This is the tub of a drone's plug-in battery, pushed in from the tail and removed by one hand without tools. Datum in mm: x from the centreline, y from the bay's front stop, z from its floor.
- Bay: 39.4 wide at the floor, 22.8 high, open at the rear, where the drone's tail ends at y 119.4.
- Catches on the bay: inner faces x ±19.9, rear edges at y 114.6, front edges at 112.75, from z 0.1 up. They must hold the pack, about 165 g, at 2.1 g.
- Two cells, each 34 x 90 x 8.6, stacked.
- Socket at the nose: 14 wide x 6 high, underside z 15.3. Behind it stands the protection board, 22 wide, whose rear face is at y 8.9.
- Charger board at the tail: 25 x 13.5 x 1, underside z 15, fixings (±10,113.2). Its USB port, 9 wide, is at x −4.5; its button, 5.9 wide, at x 7.
- A lid closes the top at z 21.3.
- Self-extinguishing to UL 94 V-0. 50,000 a year.

The V-0 rule picks the material: flame-retardant ABS, which also bends enough for moulded latches. The case is a tub with 1.1 mm walls and a 1.0 mm floor. A V-0 rating holds only down to the thickness tested, which for many ABS grades is 1.5 mm, so the grade bought must be listed V-0 at 1.0 mm or less.

At the tail the tub narrows from 39.4 to 29 mm. That leaves room on each side for a latch finger, 1.3 mm thick and 14 mm high. Its barb stands out 0.9 mm and hooks the catch by 0.7 mm. The finger's ribbed end sticks out behind as a grip.

A hard pinch could break it, so a stop limits its travel to 2.9 mm, 19 mm from the root. The strain is then 1.5 x 1.3 x 2.9/19² = 1.6%, which ABS takes.

The windows for socket, port and button are open at the top, so these parts drop in and the mould needs no slides for them. Two ribs stop the cells short of the socket, and the nose has a chamfer to find the bay.

CAD program (FreeCAD, mm):

```python
"""Battery case. The brief's y 0 lies at y -19.4 here, and its z 0 at z 18; x is the same."""

import math

import FreeCAD as App
import Part
from FreeCAD import Vector

DRAFT = 0.55  # degrees
FIT = 0.1  # between mouldings that lie against each other
SMALL = 1.7  # thread-forming screws
PILOT = {SMALL: 1.4}
BOSS = {SMALL: 3.6}
TRAY_Z = 18
TAIL_Y = 100
PACK_HALF, PACK_Y, PACK_Z, PACK_WAIST = 19.8, (-19, TAIL_Y + 5), (TRAY_Z + FIT, 39.3), (14.5, 83)
CELL_Y = -9
BARB = (0.8, 93.3)
LATCH_THICK = 1.3
LATCH_HIGH, LATCH_TRAVEL, GRIP_RIBS = 14, 2.9, ((100, 0.7), (102.4, 1), (104.8, 1.5))  # the finger's travel to the stop; y and height of each rib
LEAD_IN = (1.6, 0.7)  # on the pack's nose: long, high
CONTACT, CONTACT_Z = (14, 6), 33.3  # wide, high; underside
PACK_BOARD_Z = 33
DOWN = Vector(0, 0, -1)


def rise(angle=DRAFT):
    return math.tan(math.radians(angle))


def sides(points):
    """Points on the left, and their mirror images."""
    return [(s * p[0], *p[1:]) for p in points for s in (1, -1)]


def mirrored(half):
    return [(-p[0], *p[1:]) for p in reversed(half)]


def both(half):
    """A symmetric outline from its left half, front to rear."""
    return half + mirrored(half)


def rect(x0, x1, y0, y1):
    return [(x0, y0, 0), (x1, y0, 0), (x1, y1, 0), (x0, y1, 0)]


def inward(points, by):
    """The corners (x, y, radius) of an outline, moved inward."""
    flat = [Vector(x, y, 0) for x, y, r in points]
    hand = math.copysign(1, sum(a.cross(b).z for a, b in zip(flat, flat[1:] + flat[:1])))
    out = []
    for k, p in enumerate(flat):
        a = (p - flat[k - 1]).normalize()
        b = (flat[(k + 1) % len(flat)] - p).normalize()
        q = p + Vector(-a.y - b.y, a.x + b.x, 0) * (hand * by / (1 + a.dot(b)))
        r = points[k][2]
        out.append((q.x, q.y, r and max(r - by * math.copysign(1, hand * a.cross(b).z), 0.2)))
    return out


def ring(points, z):
    """A closed wire at height z through corners (x, y, radius)."""
    at, edges, ends = [Vector(x, y, z) for x, y, r in points], [], []
    for k, p in enumerate(at):
        r = points[k][2]
        if not r:
            ends.append((p, p, p))
            continue
        a = (at[k - 1] - p).normalize()
        b = (at[(k + 1) % len(at)] - p).normalize()
        half = a.getAngle(b) / 2
        middle = p + (a + b).normalize() * (r / math.sin(half) - r)
        ends.append((p + a * (r / math.tan(half)), middle, p + b * (r / math.tan(half))))
    for k, (start, middle, end) in enumerate(ends):
        if points[k][2]:
            edges.append(Part.Arc(start, middle, end).toShape())
        following = ends[(k + 1) % len(at)][0]
        if (following - end).Length > 1e-4:
            edges.append(Part.LineSegment(end, following).toShape())
    return Part.Wire(edges)


def twin(points):
    """An outline on the left and its mirror image."""
    return [points, mirrored(points)]


def pad(points, z0, z1, inset=0, draft=DRAFT):
    """An outline drawn at z0 and carried to z1, narrowing by the draft."""
    ends = ((z0, inset), (z1, inset + abs(z1 - z0) * rise(draft)))
    return Part.makeLoft([ring(inward(points, by), z) for z, by in ends], True, True)


def post(place, d, z0, z1, draft=DRAFT):
    """A round boss of diameter d at z0, narrowing down to z1."""
    high = z0 - z1
    return Part.makeCone(d / 2, d / 2 - high * rise(draft), high, Vector(*place, z0), DOWN)


def pilot(place, screw, z, deep, lead=0.25):
    """A blind hole down from z, and the lead-in chamfer at its mouth."""
    return [post(place, PILOT[screw], z, z - deep),
            post(place, PILOT[screw] + 2 * lead, z, z - lead - 0.1, 45)]


PACK = both([(PACK_HALF - 0.1, PACK_Y[0], 2), (PACK_HALF - 0.1, PACK_WAIST[1], 0), (PACK_WAIST[0], PACK_WAIST[1], 0), (PACK_WAIST[0], PACK_Y[1], 2)])
LATCH_X, LATCH_END = (PACK_HALF - 0.1 - LATCH_THICK, PACK_HALF - 0.1), PACK_Y[1] + 0.6
LATCH_ROOT = LATCH_X[0] - 1.4  # buried in the pack's wall
PACK_LATCH = [(LATCH_ROOT, PACK_WAIST[1] - 0.5, 0), (LATCH_X[1], PACK_WAIST[1] - 0.5, 0), (LATCH_X[1], BARB[1] - 4, 0), (PACK_HALF + BARB[0], BARB[1] - 0.7, 0),
              (PACK_HALF + BARB[0], BARB[1], 0), (LATCH_X[1], BARB[1], 0),
              *[(LATCH_X[1] + out, y + along, 0) for y, high in GRIP_RIBS for out, along in ((0, -0.7), (high, -0.45), (high, 0.45), (0, 0.7))][:-1],
              (LATCH_X[1], LATCH_END, 0), (LATCH_X[0], LATCH_END, 0), (LATCH_X[0], PACK_WAIST[1] - 0.2, 1.1), (LATCH_ROOT, PACK_WAIST[1] - 0.2, 0)]
PACK_BOARD = (25, 13.5, 1)
PACK_BOARD_Y = PACK_Y[1] - 1.5 - PACK_BOARD[1] / 2
BUTTON_X = 7
USB_X = -4.5


def pack_windows():
    top = PACK_Z[1] + 1
    return [
        Part.makeBox(CONTACT[0] + 0.1, 3, top - CONTACT_Z, Vector(-CONTACT[0] / 2 - 0.05, PACK_Y[0] - 1, CONTACT_Z)),
        Part.makeBox(9.4, 3, top - PACK_BOARD_Z - 0.8, Vector(USB_X - 4.7, PACK_Y[1] - 2, PACK_BOARD_Z + 0.8)),
        Part.makeBox(6.2, 3, top - PACK_BOARD_Z - 1.1, Vector(BUTTON_X - 3.1, PACK_Y[1] - 2, PACK_BOARD_Z + 1.1)),
    ]


board_posts = sides([(10, PACK_BOARD_Y - 3)])

case = pad(PACK, PACK_Z[1], PACK_Z[0])
latches = [pad(p, PACK_Z[1], PACK_Z[1] - LATCH_HIGH) for p in twin(PACK_LATCH)]
stop = rect(PACK_WAIST[0] - 0.5, LATCH_X[0] - LATCH_TRAVEL, GRIP_RIBS[1][0] - 1, GRIP_RIBS[1][0] + 0.4)
stops = [pad(p, PACK_Z[1], PACK_Z[1] - LATCH_HIGH) for p in twin(stop)]  # a pinched latch lands here, under the finger
case = case.fuse(latches + stops).removeSplitter()

# A chamfer across the lower edge of the nose
long, high = LEAD_IN
y, z = PACK_Y[0], PACK_Z[0]
corners = [Vector(-60, y - long / 4, z + high * 1.25), Vector(-60, y + long * 1.25, z - high / 4), Vector(-60, y - long / 4, z - high / 4)]
lead_in = Part.Face(Part.makePolygon(corners + corners[:1])).extrude(Vector(120, 0, 0))
case = case.cut(lead_in)

case = case.cut(pad(PACK, PACK_Z[1], PACK_Z[0] + 1, 1.1))

cell_ribs = [pad(p, PACK_Z[0] + 12, PACK_Z[0] + 1, draft=-DRAFT) for p in twin(rect(8, 18.8, CELL_Y - 1.35, CELL_Y - 0.35))]
bosses = [post(p, BOSS[SMALL], PACK_BOARD_Z, PACK_Z[0] + 1, -DRAFT) for p in board_posts]
case = case.fuse(cell_ribs + bosses).removeSplitter()

for p in board_posts:
    for tool in pilot(p, SMALL, PACK_BOARD_Z, 10):
        case = case.cut(tool)
case = case.cut(pack_windows()).removeSplitter()

result = case
Part.show(result)
```
